This piece covers the top of a small quadcopter and lets the user press its power switch. Sizes in mm: x from the centreline, y rearward from mid-length, z from the floor.

- It sits on the fuselage's upper edge, 41.8 wide at most, from y −58 to 54.5. The edge runs at about z 31.5 at y −55, 38 at y −27, 42.4 at y 0 and 41.4 at y 44.
- The frame offers four towers with 3.8 wide seats: (±12.3, −38.5) at z 30.5 and (±10, 41) at z 37.7. Each has a 1.9 hole, reached from below.
- At the front towers it also holds down the nose's two lugs, whose tops are at z 32.2.
- The switch's top is at (0, −23.8), z 41.3. It travels 0.25 and needs 1.6 N.
- Keep clear of screw heads, 3.8 across, at (±17, −27.6), up to z 38.5.
- Dry use, with falls. 50,000 a year.

The canopy is a thin ABS injection moulding, 1.15 mm thick on the crown and about 1.7 near the sides, thinning to 1.0 at their rim, measured upright. Its lower rim follows the fuselage's edge. Four bosses reach down into the towers and take thread-forming screws from below, so no screw shows on top. Gussets on the front pair end at z 32.2 and hold the nose's lugs down.

The power button is a tongue of the canopy itself, freed by a slit: a disc 8.2 mm across on a neck 3.8 mm wide. The neck is thinned to 0.95 mm where it bends. A stem under the disc stops 0.3 mm above the switch, so the disc moves 0.55 mm in all. Bending the neck, 4.7 mm long, takes about 1.7 N at a modulus of 2 GPa; with the switch's 1.6 N, a press is about 3.3 N. A sunken power sign marks the place.

Small recesses inside clear the two foremost arm screws.

The part in CadQuery (millimetres):

```python
"""Canopy."""

import math
import cadquery as cq

WALL = 1.1
THIN = 0.95
DRAFT = 0.6
PILOT = 1.4
BOSS = 3.6
ROTOR_PITCH = 142.5
ARM_ANGLE, ARM_DROOP = 42, 2  # to the cross axis; each rotor leans outward by the droop
ARM_Z = 28.3  # height of the arm's widest line at the rotor axis
PLAN = [(0, -58), (5.5, -57.2), (10.7, -54.6), (14.2, -49.8), (17.2, -43), (19.6, -30), (20.6, -16), (20.9, 0), (20.8, 18), (20.4, 34), (19.4, 48.5)]
TAIL_Y, TAIL_R = 54.5, 4
WAIST_Z = 30.7  # widest line of the side walls
ACROSS = (0, 0.2, 0.42, 0.64, 0.85, 1)
CANOPY = [  # y, half width, heights at the shares ACROSS of it
    (-61, 13.0, (37.3, 36.8, 35.0, 32.7, 31.2, 30.0)),
    (-55, 13.5, (39.0, 38.5, 36.6, 34.2, 32.7, 31.1)),
    (-47, 15.6, (41.1, 40.4, 38.1, 36.9, 35.1, 32.6)),
    (-38, 18.4, (43.1, 42.4, 40.3, 39.8, 38.0, 35.2)),
    (-27, 19.9, (45.1, 44.5, 43.0, 42.6, 41.2, 39.2)),
    (-14, 20.7, (47.0, 46.6, 45.5, 44.8, 43.6, 42.0)),
    (0, 20.9, (48.1, 47.8, 46.9, 45.9, 44.7, 43.4)),
    (15, 20.9, (48.4, 48.1, 47.2, 46.1, 44.9, 43.8)),
    (30, 20.6, (47.7, 47.4, 46.6, 45.6, 44.5, 43.5)),
    (44, 20.0, (46.2, 45.9, 45.2, 44.3, 43.3, 42.4)),
    (58, 19.0, (43.6, 43.4, 42.7, 41.9, 41.0, 40.0)),
]
CANOPY_WALL = (1.15, 1.2, 1.25, 1.3, 1.55, 1.85)  # measured upright
CANOPY_RIM = (1.5, 1.5, 1.5, 1.6, 2.1, 1.0)  # the seam lies so far under the skin
CANOPY_EDGE_R = 0.7
BUTTON_Y, BUTTON_D, BUTTON_NECK, BUTTON_ROOT, BUTTON_SLIT = -23.8, 8.2, 3.8, -15.5, 0.5  # the slit is widened for its steel
HOOD_T = 1.6
ROOT_SCREW_X, ROOT_SCREW_PITCH = 16.8, 10.4  # two screws, one behind the other, draw each arm up into its socket
ROOT_SCREW = (8, 2, 1.66, 1.6, 3.8)  # thread-forming: length, diameter, height of the head, point, head
CANOPY_SCREWS = [(12.3, -38.5, 29.4), (10, 41, 36.6)]  # x, y, seat of the head
NEST = 0.6
LUG_Z = CANOPY_SCREWS[0][2] + WALL + NEST
BOARD_Z = 30.8
BOARD_T = 1
BOARD_TOP = BOARD_Z + BOARD_T
SWITCH_H = 9.5
SWITCH_PLAY = 0.3
ARM_ROWS = [(-86, 8.9, 4.4, 7.4), (-6, 5.9, 4.4, 4.5)]  # x, half width, height over and under the seam
ROOT_X = (ROOT_SCREW_X - ROTOR_PITCH / 2) / math.cos(math.radians(ARM_ANGLE))
ARM_TOP = ARM_ROWS[0][2]


def pin(d, z0, z1, at=(0, 0)):
    """A round pin or hole, d across at z0, that narrows by its draft toward z1."""
    length = abs(z1 - z0)
    tip = d / 2 - length * math.tan(math.radians(DRAFT))
    cone = cq.Solid.makeCone(d / 2, tip, length, cq.Vector(*at, z0), cq.Vector(0, 0, math.copysign(1, z1 - z0)))
    return cq.Workplane(obj=cone)


def rib(xs, ys, z0, z1, draft=DRAFT):
    """A block, xs by ys at z0, that narrows by its draft toward z1."""
    return (
        cq.Workplane("XY", origin=(sum(xs) / 2, sum(ys) / 2, z0))
        .rect(abs(xs[1] - xs[0]), abs(ys[1] - ys[0]))
        .extrude(z1 - z0, taper=draft)
    )


def paired(places):
    """Each place, and its image across the middle."""
    return [(side * x, *rest) for x, *rest in places for side in (1, -1)]


def plan(z, inset):
    """The fuselage's outline at one height."""
    half = []
    for k, (x, y) in enumerate(PLAN):
        before, after = PLAN[k - 1] if k else (-PLAN[1][0], PLAN[1][1]), PLAN[min(k + 1, len(PLAN) - 1)]
        inward = cq.Vector(before[1] - after[1], after[0] - before[0], 0).normalized()
        half.append((x + inward.x * inset, y + inward.y * inset - inset * (k == len(PLAN) - 1)))
    points = [cq.Vector(x, y, z) for x, y in [(-x, y) for x, y in half[:0:-1]] + half]
    sides = cq.Edge.makeSpline(points)

    # the tail is an arc through the ends of the sides
    tail = cq.Vector(0, TAIL_Y - inset, z)
    rise = tail.y - points[-1].y
    tail_r = (points[-1].x ** 2 + rise**2) / (2 * rise)
    axis = cq.Vector(0, tail.y - tail_r, z)

    # the corner's centre lies r inside both the side and the tail
    r = TAIL_R - inset
    first, last = sides.paramAt(0), sides.paramAt(1)
    low, high = sides.paramAt(0.95), last
    for _ in range(60):
        u = (low + high) / 2
        along = sides.tangentAt(u, mode="parameter")
        centre = sides.positionAt(u, mode="parameter") + cq.Vector(-along.y, along.x, 0) * r
        if (centre - axis).Length < tail_r - r:
            low = u
        else:
            high = u

    right = sides.positionAt(u, mode="parameter")
    left = sides.positionAt(first + last - u, mode="parameter")
    touch = axis + (centre - axis).normalized() * tail_r
    middle = centre + ((right - centre) + (touch - centre)).normalized() * r
    touch_left, middle_left = cq.Vector(-touch.x, touch.y, z), cq.Vector(-middle.x, middle.y, z)
    return cq.Wire.assembleEdges([
        sides.trim(first + last - u, u),
        cq.Edge.makeThreePointArc(right, middle, touch),
        cq.Edge.makeThreePointArc(touch, tail, touch_left),
        cq.Edge.makeThreePointArc(touch_left, middle_left, left),
    ])


def prism(inset, at, lean, span=(10, 52)):
    """The outline drawn upright: so far inset at the height at, and leaning outward by lean degrees."""
    wires = [plan(z, inset - (z - at) * math.tan(math.radians(lean))) for z in span]
    return cq.Workplane(obj=cq.Solid.makeLoft(wires, True))


def dome(under=(0,) * len(ACROSS), level_rim=False):
    """All that lies beneath the canopy's skin, or beneath a surface so far under it."""
    wires = []
    for y, half, heights in CANOPY:
        side = [(share * half, z - less) for share, z, less in zip(ACROSS, heights, under)]
        (x0, z0), (x1, z1) = side[-2:]
        side.append((x1 + 3, z1 - (0.3 if level_rim else 4 * (z0 - z1) / (x1 - x0))))
        points = [cq.Vector(-x, y, z) for x, z in side[:0:-1]] + [cq.Vector(x, y, z) for x, z in side]
        feet = [points[-1], cq.Vector(26, y, 5), cq.Vector(-26, y, 5), points[0]]
        skin = cq.Edge.makeSpline(points, parameters=[float(i) for i in range(len(points))])
        wires.append(cq.Wire.assembleEdges([skin, *(cq.Edge.makeLine(a, b) for a, b in zip(feet, feet[1:]))]))
    return cq.Workplane(obj=cq.Solid.makeLoft(wires))


def seam():
    """All that lies beneath the seam of the canopy."""
    return dome(CANOPY_RIM, True)


def foremost_root_screw():
    """The top of the hood over the foremost root screw of the first arm."""
    angle = math.radians(ARM_ANGLE)
    place = (
        cq.Location((ROTOR_PITCH / 2, -ROTOR_PITCH / 2, ARM_Z))
        * cq.Location((0, 0, 0), (0, 0, 1), -ARM_ANGLE)
        * cq.Location((0, 0, 0), (0, 1, 0), ARM_DROOP)
    )
    screw = (
        ROOT_X + ROOT_SCREW_PITCH / 2 * math.sin(angle),
        -ROOT_SCREW_PITCH / 2 * math.cos(angle),
        ARM_TOP + HOOD_T,
    )
    return (place * cq.Location(screw)).toTuple()[0]


def button(grow, length):
    """The button and its neck, grown all round."""
    return (
        cq.Workplane("XY", origin=(0, BUTTON_Y, 40))
        .circle(BUTTON_D / 2 + grow)
        .extrude(12)
        .moveTo(0, length / 2)
        .rect(BUTTON_NECK + 2 * grow, length)
        .extrude(12)
    )


def button_slit():
    length = BUTTON_ROOT - BUTTON_Y
    return button(BUTTON_SLIT, length).cut(button(0, length + 1))


inside, room = dome(tuple(t / 2 for t in CANOPY_WALL)), dome(CANOPY_WALL)

canopy = dome().intersect(prism(-0.1, WAIST_Z, -DRAFT))
canopy = canopy.faces(">Z").edges().fillet(CANOPY_EDGE_R)
canopy = canopy.cut(seam())
canopy = canopy.cut(room.intersect(prism(WALL, 40, -DRAFT)))

for x, y, seat in paired(CANOPY_SCREWS):
    boss = pin(BOSS + 0.2, seat + 14, seat + WALL, (x, y))
    if y < 0:  # a gusset holds the nose's lug down
        boss = boss.union(rib((x - 0.6, x + 0.6), (y - 2.9, y + 2.9), seat + 14, LUG_Z + WALL))
    canopy = canopy.union(boss.intersect(inside))
    canopy = canopy.cut(pin(PILOT, seat + WALL, seat + 14, (x, y)).intersect(room))

head_x, head_y, head_z = foremost_root_screw()
for at in paired([(head_x, head_y)]):  # room over the foremost root screws
    canopy = canopy.cut(pin(ROOT_SCREW[4] + 0.6, head_z, 45, at).intersect(dome((CANOPY_WALL[2],) * len(ACROSS))))

neck = rib((-BUTTON_NECK / 2 - 0.2, BUTTON_NECK / 2 + 0.2), (BUTTON_Y + 3.5, BUTTON_ROOT + 1), 40, 50, 0)
canopy = canopy.cut(dome((THIN,) * len(ACROSS)).intersect(neck))  # thinned where it bends
canopy = canopy.cut(button_slit())
canopy = canopy.union(pin(2, 48, BOARD_TOP + SWITCH_H + SWITCH_PLAY, (0, BUTTON_Y)).intersect(inside))  # stem over the switch

# the ring and bar of the power sign, sunk into the button
dish = (
    cq.Workplane("XY", origin=(0, BUTTON_Y, 40))
    .circle(2.7)
    .circle(2)
    .extrude(12)
    .moveTo(0, 2)
    .rect(2.4, 3)
    .cutBlind(12)
    .moveTo(0, 2)
    .rect(0.7, 3.4)
    .extrude(12)
)
canopy = canopy.cut(dish.cut(dome((0.2,) * len(ACROSS))))

result = canopy
```
